The hub is the rotating nut of a hand-tightened clamp that is shaken at 30 Hz. It must turn freely one way, in steps of at most 0.05 mm of jaw travel, and be blocked the other way by a sprung pin. Two per machine, 800 a year.

Datum: the floor of a 24 mm recess in the clamp's leg, z outward.

- Spindle: M8 × 0.75 left-hand. Its tip moves between z 21 and 9, where its 9 mm stop washer must meet the nut.
- Thrust washer, 19 × 23.6, at z 7.5 to 8.5; retaining ring of 18.4 bore to z 10.5.
- Handwheel: 18 mm bore from z 13 to a shoulder at z 20, with an M4 set screw at z 17.
- Pin: 5 mm thick with a 0.9 mm chamfer round its tip, square to the axis, centred at z 3 and 9 mm off the axis, on the left as seen from outside with the pin above the axis. Its guide's near wall is 6.4 mm off, and its tip may come down to a height of 8 mm above the axis.

A hand gives up to 3 N m, which makes 1,750 N of thrust.

Twenty teeth on a 0.75 mm lead give 0.0375 mm a step, inside the limit. The pin rubs on them at every click, so I turn the hub from 420 stainless steel, mill the teeth and harden it.

Each tooth gap has a flat floor 8 mm from the axis and a wall in line with the pin guide's near wall. Turning one way, the floor lifts the pin like a ramp. The other way, the upright wall meets the pin's side. Against 3 N m it carries about 3,000 / 9 = 330 N.

The 23.9 mm flange turns in the recess and pushes on the thrust washer; with 7.3 mm of length it keeps 0.2 mm of end play. A 17.96 mm journal passes the ring and enters the wheel, with a flat for the set screw. The thread is 8.9 mm long. Beyond it a 9.5 mm bore lets the stop washer travel until it lands on the thread's end.

The part in CadQuery (millimetres):

```python
"""Lock hub. Here z counts from its inner end, which stands 0.1 off the recess's floor; the constants in _X count from the machine's middle."""

import cadquery as cq

LEG_X = 91
LEG_T = 11
SPINDLE_D = 8
SPINDLE_L = 23.5
TRAVEL = 12
HUB_SEAT, HUB_X, HUB_PLAY, JOURNAL_D, HUB_BORE, HUB_FLAT = 24, 93.5, 0.1, 18, 9.5, 1
TEETH, TEETH_L, TOOTH_FLOOR, TOOTH_R = 20, 6, 8, 1.1  # a click moves the jaw 0.04
THRUST_WASHER = (JOURNAL_D + 1, HUB_SEAT - 0.4, 1)
RING_X = LEG_X + LEG_T
WHEEL_X = 106.5
WHEEL_BORE_L = 7
LOCK_OFF = 9
GUIDE_D = 5.2


def turned(*outline):
    """A body of revolution about z, from its (radius, z) corners."""
    return cq.Workplane("XZ").polyline(outline).close().revolve(360, (0, 0, 0), (0, 1, 0))


HUB_D, HUB_RIM, HUB_L = HUB_SEAT - HUB_PLAY, RING_X - HUB_X - THRUST_WASHER[2] - 2 * HUB_PLAY, WHEEL_X + WHEEL_BORE_L - HUB_X - HUB_PLAY
NUT_L = LEG_X + SPINDLE_L - TRAVEL - HUB_X - HUB_PLAY
HUB_JOURNAL, HUB_FLAT_L = JOURNAL_D - 0.04, 6.5


def tooth_gap():
    """The gap under the pin: its floor lifts the pin when tightening, its wall stops the hub from unwinding."""
    return (
        cq.Workplane("XY")
        .box(8, 8, TEETH_L, centered=False)
        .edges("|Z")
        .fillet(TOOTH_R)
        .translate((GUIDE_D / 2 - LOCK_OFF - 8, TOOTH_FLOOR, 0))
    )


gap = tooth_gap()
part = turned((SPINDLE_D / 2, 0), (HUB_D / 2, 0), (HUB_D / 2, HUB_RIM), (HUB_JOURNAL / 2, HUB_RIM), (HUB_JOURNAL / 2, HUB_L),
              (HUB_BORE / 2, HUB_L), (HUB_BORE / 2, NUT_L), (SPINDLE_D / 2, NUT_L))

# the corner between rim and journal
corner = HUB_JOURNAL / 2 + 1
part = part.edges(
    cq.selectors.BoxSelector((-corner, -corner, HUB_RIM - 1), (corner, corner, HUB_RIM + 1), boundingbox=True)
).fillet(0.5)

for i in range(TEETH):
    part = part.cut(gap.rotate((0, 0, 0), (0, 0, 1), i * 360 / TEETH))

flat = (
    cq.Workplane("XY")
    .box(JOURNAL_D, JOURNAL_D, HUB_FLAT_L, centered=(False, True, False))
    .translate((JOURNAL_D / 2 - HUB_FLAT, 0, HUB_L - HUB_FLAT_L))
)
result = part.cut(flat)
```
